In a three-pole 690 V switch, each pole has a rotor that swings two pairs of contact blades through 45°. Axial sizes are from its middle plane.

- Steel shaft 7 × 8 mm, corners 0.5, through all three rotors at 36 mm pitch. Live parts need 8 mm of air to it.
- Bearings: 16.2 mm bores, from 12.5 to 18 mm on both sides.
- Blades: 3.5 mm thick, one pair on each side of the axis. Each is a bar 8.3 to 13.8 mm from the axis, with 5.5 mm arms at ±45° reaching radius 21.5. A 4.8 mm spring presses it at radius 12.5, on a round lobe of the same diameter that reaches radius 14.9.
- The pairs grip fixed knives 4 mm thick, tips at radius 18. In Off a knife faces each bar's middle.
- Caps close both faces at 5.9 mm and must be guided on over the loose blades.
- Worst torque, one contact welded: 17 N m.
- 60,000 a year.

The rotor insulates, drives and guards, so I mould it in glass-filled, flame-retardant PA6.

A central web 3.4 mm thick keeps the blades slightly closer together than the 4 mm knives. Each blade is lifted 0.3 mm on closing, and its spring makes it grip.

Fences 2 mm thick surround the blades with 0.2 mm of play. They push the blades round. In Off they also stand between each bar's middle and the knife facing it, where only about 3 mm would otherwise separate them. The pockets are 4.2 mm deep, so the 3.5 mm blades can float.

The shaft needs a sleeve without gaps. One hub ends in a 13 mm spigot that plugs 9 mm into a socket in the next rotor, so between rotors any path to the steel runs through that lap. The oblong bore is cored from both ends and is tightest 10 mm from the middle; 17 N m there has to be tested. So have the fences: they end about 17 mm from the axis, so a welded blade loads them with at least 17 / 0.017 = 1000 N, and they are thin walls that only the cap steadies at the top. If they break, the switch can show Off with that blade still across its knives. The pole's other pair opens, but the fuse between the two pairs can stay live. Two 3 mm pilots lead each cap on.

The model, in CadQuery:

```python
"""Rotor."""

from math import radians, sin, tan
import cadquery as cq

PITCH = 36
DRAFT = 0.5
PLAY = 0.2
BEARING_D = 16.1
SHAFT, SHAFT_CORNER = (7, 8), 0.5  # key steel to DIN 6880, which enters no rotor that stands a quarter turn wrong
THROW = 45
BLADE_WIDTH = 5.5
BLADE_HEEL = 8.3
BLADE_R = 21.5
WEB, ROTOR_D, POCKET_TOP, FENCE, SHAFT_FIT = 3.4, 34.5, 5.9, 2, 0.06
HUB_LEFT, HUB_SPIGOT, HUB_LAP, HUB_WAIST = 14, 13, 9, 10  # each hub plugs into the next: 20 of creepage to the shaft
CONTACT_SPRING_AT = 12.5
PILOTS = [(0, 13), (0, -13)]
PILOT_D = 3
CONTACT_SPRING = dict(wire=0.8, outer=4.8, active_coils=3, free_length=6.7, fitted_length=5.6)  # stainless: about 27 N on the knives
CUPS = [(CONTACT_SPRING_AT, 0), (-CONTACT_SPRING_AT, 0)]


def about_x(points):
    return [*points, *[(x, -y) for x, y in reversed(points)]]


def facing(start, end):
    """A workplane at height start that looks along Z towards end."""
    return cq.Workplane(cq.Plane((0, 0, start), (1, 0, 0), (0, 0, end - start)))


def disc(diameter, start, end, centres=((0, 0),), angle=DRAFT):
    """Discs extruded along Z from start to end, narrowing by the draft angle."""
    return facing(start, end).pushPoints(centres).circle(diameter / 2).extrude(abs(end - start), taper=angle)


def blade_outline(grow=0):
    """A bar with two arms at right angles, which run on past the tips."""
    heel, crotch, skew = BLADE_HEEL - grow, BLADE_HEEL + BLADE_WIDTH + grow, (BLADE_WIDTH / 2 + grow) / sin(radians(THROW))
    return about_x([(crotch, crotch - skew), (BLADE_R, BLADE_R - skew), (BLADE_R - skew, BLADE_R), (heel, heel + skew)])


def blades_and_cups(grow, angle):
    """Both blades and their spring cups, grown all round, up to the top of the pockets."""
    blade = (
        cq.Workplane("XY")
        .polyline(blade_outline(grow)).close()
        .workplane(offset=POCKET_TOP)
        .polyline(blade_outline(grow - POCKET_TOP * tan(radians(angle)))).close()
        .loft(ruled=True)
    )
    cups = disc(CONTACT_SPRING["outer"] + 2 * grow, 0, POCKET_TOP, CUPS, angle)
    return blade.union(blade.rotate((0, 0, 0), (0, 0, 1), 180)).union(cups)


def shaft_bore(mouth, waist):
    depth = abs(mouth - waist)
    grow = SHAFT_FIT + depth * tan(radians(DRAFT))
    x, y = (size + 2 * grow for size in SHAFT)
    section = cq.Sketch().rect(x, y).vertices().fillet(SHAFT_CORNER)
    return facing(mouth, waist).placeSketch(section).extrude(depth, taper=DRAFT)


# they drive the blades, and in Off wall them off from the knives
fences = blades_and_cups(PLAY + FENCE, DRAFT).cut(blades_and_cups(PLAY, -DRAFT))

rotor = (
    cq.Workplane("XY")
    .rect(2 * ROTOR_D, 2 * ROTOR_D)
    .extrude(WEB / 2)
    .union(fences)
    .intersect(disc(ROTOR_D, 0, POCKET_TOP))
    .union(disc(PILOT_D, 0, HUB_LEFT, PILOTS))  # they lead the cap down over the blades
    .mirror("XY", union=True)
)

right, socket = PITCH - HUB_LEFT - PLAY, HUB_LAP - HUB_LEFT
for end in (-HUB_LEFT, right):  # the long end reaches into the next module's bearing
    rotor = rotor.union(disc(BEARING_D, 0, end))
rotor = rotor.union(disc(HUB_SPIGOT, right, right + HUB_LAP))
rotor = rotor.cut(disc(HUB_SPIGOT + PLAY, -HUB_LEFT, socket))
for mouth in (socket, right + HUB_LAP):
    rotor = rotor.cut(shaft_bore(mouth, HUB_WAIST))

result = rotor
```
